- Front or rear member of the rectangular underframe of a 130 kg bench instrument. It stands on two feet and carries the base plate.
- Datum: middle of its length, level with the feet's top faces.
- Feet: rubber, 40 mm across the top, with M6 studs 8 mm long, at x = ±285.
- Base plate: 6 mm steel, underside at z = 40, welded to this member.
- Side members: 40 mm wide and high, at right angles to this one, with centre lines at x = ±330. The corners must be closed, since they can be seen under the cabinet.
- Load: up to 650 N at mid-span between the feet. On an uneven bench one foot may take 650 N.
- Wiped with laboratory cleaners.
- 800 a year.

The feet and the base plate leave exactly 40 mm, so I use standard 40 x 40 x 3 mm square steel tube, which needs only sawing and two tapped holes. With 650 N in the middle of the 570 mm between the feet, the moment is 650 x 570 / 4 = 93 N m. The tube's section modulus is about 5,000 mm³, so it sees some 19 MPa. Stiffness and welding set the wall, not strength.

Both ends are mitred at 45°, 700 mm long outside and 620 inside. Butt joints would leave open tube ends in view. The M6 threads go through the lower wall only. Three millimetres give three turns, which is enough because the feet push upward and the thread only keeps them in place. The tube is powder coated after the frame and the base plate are welded together, so that the seams are covered too.

The part in FreeCAD (millimetres):

```python
"""Plinth rail. z = 0 is the tube's axis, 20 above the feet's top faces."""

import FreeCAD as App
import Part
from FreeCAD import Vector

TUBE = 40
TUBE_WALL = 3
PLINTH_X = 330
FOOT_X = 285


def square_bar(length, size, radius):
    """A bar along x, centred on the origin, with its long edges rounded."""
    bar = Part.makeBox(length, size, size, Vector(-length / 2, -size / 2, -size / 2))
    return bar.makeFillet(radius, [e for e in bar.Edges if e.BoundBox.XLength > length / 2])


def plinth_tube(length):
    outside = square_bar(length + TUBE, TUBE, 4)
    inside = square_bar(2 * length, TUBE - 2 * TUBE_WALL, 4 - TUBE_WALL)
    corners = [(-length / 2 - TUBE, -TUBE), (length / 2 + TUBE, -TUBE), (length / 2 - TUBE, TUBE), (TUBE - length / 2, TUBE)]
    points = [Vector(x, y, -TUBE) for x, y in corners]
    mitre = Part.Face(Part.makePolygon(points + points[:1])).extrude(Vector(0, 0, 2 * TUBE))
    return outside.cut(inside).common(mitre)


rail = plinth_tube(2 * PLINTH_X)
for x in (-FOOT_X, FOOT_X):
    rail = rail.cut(Part.makeCylinder(6 / 2, TUBE / 2, Vector(x, 0, -TUBE / 2)))

result = rail
Part.show(result)
```
